- Job: the fixed wall behind a track tensioner. A grease cylinder pushes on it, and it passes the force to two side plates.
- Datum: the cylinder's axis, which runs level and lengthways.
- Side plates, of steel, 10 thick: inner faces 95 to each side.
- Cylinder: flat base of 75 diameter, with a spigot of 24.7 that stands out 15. Two M10 screws come from behind, 26 from the axis, on a line that leans 52° from level with its upper end towards the machine's middle.
- Room: a turning roller reaches up to 73 below the axis, and a sloping deck comes down to 178 above it.
- Load: 56 kN along the axis, pushing the cylinder against the wall.
- Mud and wash water; 200 a year.

The force is a push on the middle of a short span, so a thick flat plate does the job: S355, 20 mm, plasma-cut, with the cylinder's holes drilled.

It is 190 wide, to be welded to both side plates, and 222 high, from 56 below the axis to 166 above. That leaves 17 mm over the roller and 12 under the deck.

The side plates are half as thick as this one and give way as its ends turn, so I count the ends as hinged: the moment is 55,700 x 190 / 4 = 2.65 kN m. The plate shares the load over about half the span each way. The axis sits low in it, so that makes 56 down and 95 up, less the spigot's hole: 126 mm. Over 126 x 20² / 6 = 8,400 mm³ that gives 315 MPa, against a yield of about 345. It holds, and the cylinder's broad base, which I left out, eases it further.

The spigot's hole is 25, which centres the cylinder. The screw holes are 11, because the screws only hold the cylinder in place.

CAD program (CadQuery, mm):

```python
"""Bulkhead, drawn lying flat: z is the cylinder's axis, with z = 0 at mid-thickness; y points up, and -x to the machine's middle."""

import math
import cadquery as cq

TREAD = 40
LAND = 24
FRONT_R = 170
FRONT_Z = TREAD + LAND + FRONT_R
INSIDE = 95  # from the cylinder's axis to each side plate
BULKHEAD_T, BULKHEAD_Z, BULKHEAD_H = 20, 240, 222
TENSION_RISE = 62  # from FRONT_Z up to the cylinder's axis
TENSION_Z = FRONT_Z + TENSION_RISE
CYLINDER_SPIGOT = 25
CYLINDER_SCREW_HOLE = 11
CYLINDER_SCREW_R = 26
VALVE_TILT = 38


def polar(radius, angle, centre=(0, 0)):
    return (centre[0] + radius * math.cos(math.radians(angle)), centre[1] + radius * math.sin(math.radians(angle)))


def cylinder_screws():
    return [polar(CYLINDER_SCREW_R, VALVE_TILT + turn) for turn in (90, 270)]


bulkhead = (
    cq.Workplane("XY", origin=(0, BULKHEAD_Z - TENSION_Z, 0))
    .box(2 * INSIDE, BULKHEAD_H, BULKHEAD_T, centered=(True, False, True))
    .faces(">Z")
    .workplane(origin=(0, 0, 0))
    .hole(CYLINDER_SPIGOT)
    .pushPoints(cylinder_screws())
    .hole(CYLINDER_SCREW_HOLE)
)

result = bulkhead
```
